Each of four prosthetic fingers hinges on one of these and is driven through it, which makes 800 a year. From the finger's 3 mm pivot, with the wrist down and the palm in front, the finger's root is 8 mm wide plus a 0.3 mm bush flange each side; a 4 mm lead screw runs 2.5 mm behind the pivot, with its 12 mm thrust bearing seated 29.2 mm down and a 12 mm motor housing below, grooved for a locking screw 7.8 mm below that seat; the screw's nut is 7.45 x 5.94 mm and pulls a link 3 mm in front of the pivot; and a coupling bar, which pulls upward with as much as 1,040 N, needs a 2 mm pin 3.4 mm behind and 4.9 mm up. The chassis lies 9.5 mm behind, with an upright slot of 8 x 3.5 mm centred 18 mm down and holes for two M2 screws, seen from the palm 5.2 mm to the left at 17 mm down and 5.2 mm to the right at 23 mm down; neighbours converge to a pitch of 14.2 mm at 39 mm down, and the drive's safety pin, which must be replaceable, breaks at 1,450 N. It joins nut and link, and with the finger open it lies 8.1 mm down, 3.2 mm below the nut's top.

Pivot, nut guide and bearing seat have to share one alignment, so all are cut in one block of 7075 aluminium: milled, with the flat 7.6 x 6 mm guide broached to 7.625 x 6.025 mm, then hard-anodised 0.025 mm thick for the sliding nut, which brings the guide to size. The 12 mm bore, the pin holes and the threads are plugged meanwhile, as the coat would close them by 0.025 mm. The width is 14 mm, which just passes the converging neighbours.

Two cheeks, 2.65 mm thick, hold the pivot 8.7 mm apart. The pin's 0.3 mm lead-in leaves 2.35 mm of each to bear. Even when link and bar load them together, that is (1,450 + 1,040) / (2 x 2.35 x 3) = 177 MPa. The 12 mm bore is slit at its mouth, and an M2 screw across it clamps the motor housing and lies in its groove, so the drive can't slide out. A cross pin stops the nut when the finger is open.

A key, 7.95 x 3.45 x 1.5 mm, and two M2 threads locate the block on the chassis. The hollow in front lays the safety pin bare with the finger open, so it can be punched out.

CAD program (CadQuery, mm):

```python
"""Knuckle block. The hollow under its lugs lays the shear pin bare when the finger is open, for a punch"""

import math
import cadquery as cq

PIVOT_D = 3
LINK_PIN_D = 2
TIGHT = -0.01
BUSH_FLANGE = 0.3
SIDE_PLAY = 0.05
LEAD_IN = 0.3
OPEN = -4
CRANK_R = 9
CRANK_ANGLE = 159
BAR_ROOT_R, BAR_ROOT_ANGLE = 6, 55
DRIVE_LINK_LENGTH = 13
KNUCKLE_W, KNUCKLE_BACK, KNUCKLE_FRONT = 14, 9.5, -4.5
KNUCKLE_GAP = [(-13.2, 0), (-10, 2), (-5.3, 10)]  # floor z and depth y of each step between the cheeks
KNUCKLE_SCREWS, KNUCKLE_SCREW_DEPTH = [(-5.2, -17), (5.2, -23)], 5.3
KEY_Z, KEY_LENGTH, KEY_W, KEY_H = -18, 8, 3.5, 1.5
CORE_W = 8
SCREW_Y, NUT_PIN_Y, BEARING_Z = 2.5, -3, -29.2
SCREW_D = 4
GUIDE_W = 7.6
GUIDE_H = 6
NUT_TOP = 3.2
NUT_TONGUE_W = 5.4
BEARING_D = 12
PINCH_R = 6.4
PINCH_Z = -7.8
PINCH_SEAT = 5
PINCH_RIM = 1.8
SLIT_W = 1.6
SLIT_LENGTH = 7
MOTOR_FACE = -9.8


def polar(r, angle, about=(0, 0)):
    return about[0] + r * math.cos(math.radians(angle)), about[1] + r * math.sin(math.radians(angle))


def heading(a, b):
    return math.degrees(math.atan2(b[1] - a[1], b[0] - a[0]))


BAR_ROOT = polar(BAR_ROOT_R, BAR_ROOT_ANGLE)
CRANK_PIN = polar(CRANK_R, CRANK_ANGLE + OPEN)
NUT_OPEN = CRANK_PIN[1] - math.sqrt(DRIVE_LINK_LENGTH**2 - (CRANK_PIN[0] - NUT_PIN_Y) ** 2)
NUT_STOP = (SCREW_Y + SCREW_D / 2 + 0.3, NUT_OPEN + NUT_TOP + LINK_PIN_D / 2)
BUSH_ROOM = 2 * (BUSH_FLANGE + SIDE_PLAY)
KNUCKLE_GAP_W = CORE_W + BUSH_ROOM


def contour(plane, *circles):
    """The outline that a belt takes anticlockwise round circles (u, v, radius): 0 is a corner, a negative radius a hollow."""
    ways = [heading(a, b) - math.degrees(math.asin(max(-1, min(1, (b[2] - a[2]) / math.dist(a[:2], b[:2]))))) - 90
            for a, b in zip(circles, circles[1:] + circles[:1])]
    here = polar(circles[0][2], ways[-1], circles[0])
    outline = cq.Workplane(plane).moveTo(*here)
    for circle, come, go in zip(circles, ways[-1:] + ways, ways):
        r = circle[2]
        start = polar(r, come, circle)
        if math.dist(here, start) > 1e-4:
            outline = outline.lineTo(*start)
        here = start
        if r:
            sweep_angle = (go - come) % 360 if r > 0 else -((come - go) % 360)
            here = polar(r, go, circle)
            outline = outline.threePointArc(polar(r, come + sweep_angle / 2, circle), here)
    return outline.close()


def front(y):
    """The sketch plane (x, z) at y; it extrudes toward the palm."""
    return cq.Workplane("XZ", origin=(0, y, 0))


def pin_hole(at, d, width):
    """A cross bore, chamfered at both mouths where the pin enters."""
    r, end = d / 2, width / 2
    return (
        cq.Workplane("XY", origin=(0, *at))
        .polyline([(-end, 0), (-end, r + LEAD_IN), (-end + LEAD_IN, r), (end - LEAD_IN, r), (end, r + LEAD_IN), (end, 0)])
        .close()
        .revolve(360, (0, 0, 0), (1, 0, 0))
    )


bottom, lug = BEARING_Z + MOTOR_FACE, SCREW_Y - PINCH_R - PINCH_RIM
knuckle = contour(
    "YZ",
    (lug, bottom, 0), (KNUCKLE_BACK, bottom, 0), (KNUCKLE_BACK - 8, -2.5, 8), (*BAR_ROOT, 2.7), (-2.6, 7.9, -4), (-5.6, 0, 3.8),
    (NUT_PIN_Y - 1.6, NUT_OPEN, -3.2), (KNUCKLE_FRONT, NUT_OPEN - 3.5, 0), (KNUCKLE_FRONT - 3.2, bottom + 7.2, -3.2), (lug, bottom + 4.4, 0),
).extrude(KNUCKLE_W / 2, both=True)
knuckle = knuckle.union(
    front(KNUCKLE_BACK).center(0, KEY_Z).slot2D(KEY_LENGTH - SIDE_PLAY, KEY_W - SIDE_PLAY, 90).extrude(-KEY_H)
)
for floor, depth in KNUCKLE_GAP:
    knuckle = knuckle.cut(
        front(depth).center(0, floor + 15).rect(KNUCKLE_GAP_W, 30).extrude(25).edges("|Y").fillet(2.6)
    )

# way for the nut's tongue
knuckle = knuckle.cut(
    front(SCREW_Y).center(0, BEARING_Z + 13).rect(NUT_TONGUE_W + 0.2, 20).extrude(8).edges("|Y").fillet(1.6)
)
# flat guide for the nut, greased
knuckle = knuckle.cut(
    cq.Workplane("XY", origin=(0, SCREW_Y, BEARING_Z)).rect(GUIDE_W, GUIDE_H).extrude(-BEARING_Z)
)

# Bore 12 H7 for thrust bearing and drive housing, slit at its mouth
knuckle = knuckle.cut(
    cq.Workplane("XY", origin=(0, SCREW_Y, bottom)).circle(BEARING_D / 2).extrude(-MOTOR_FACE)
)
knuckle = knuckle.cut(
    front(SCREW_Y - BEARING_D / 2 + 1).center(0, bottom).slot2D(2 * SLIT_LENGTH, SLIT_W, 90).extrude(5)
)

# Under the head of the M2 screw that draws a drive's seat shut and lies in the housing's groove
pinch_place = cq.Workplane("YZ", origin=(PINCH_SEAT, SCREW_Y - PINCH_R, BEARING_Z + PINCH_Z))
knuckle = (
    knuckle
    .cut(pinch_place.circle(1).extrude(15, both=True))
    .cut(pinch_place.circle(1.1).extrude(-PINCH_SEAT))
    .cut(pinch_place.circle(2.1).extrude(5))
)

knuckle = knuckle.cut(pin_hole((0, 0), PIVOT_D + TIGHT, KNUCKLE_W))
for place in (BAR_ROOT, NUT_STOP):
    knuckle = knuckle.cut(pin_hole(place, LINK_PIN_D + TIGHT, KNUCKLE_W))
knuckle = knuckle.cut(
    front(KNUCKLE_BACK).pushPoints(KNUCKLE_SCREWS).circle(1).extrude(KNUCKLE_SCREW_DEPTH)
)

result = knuckle
```
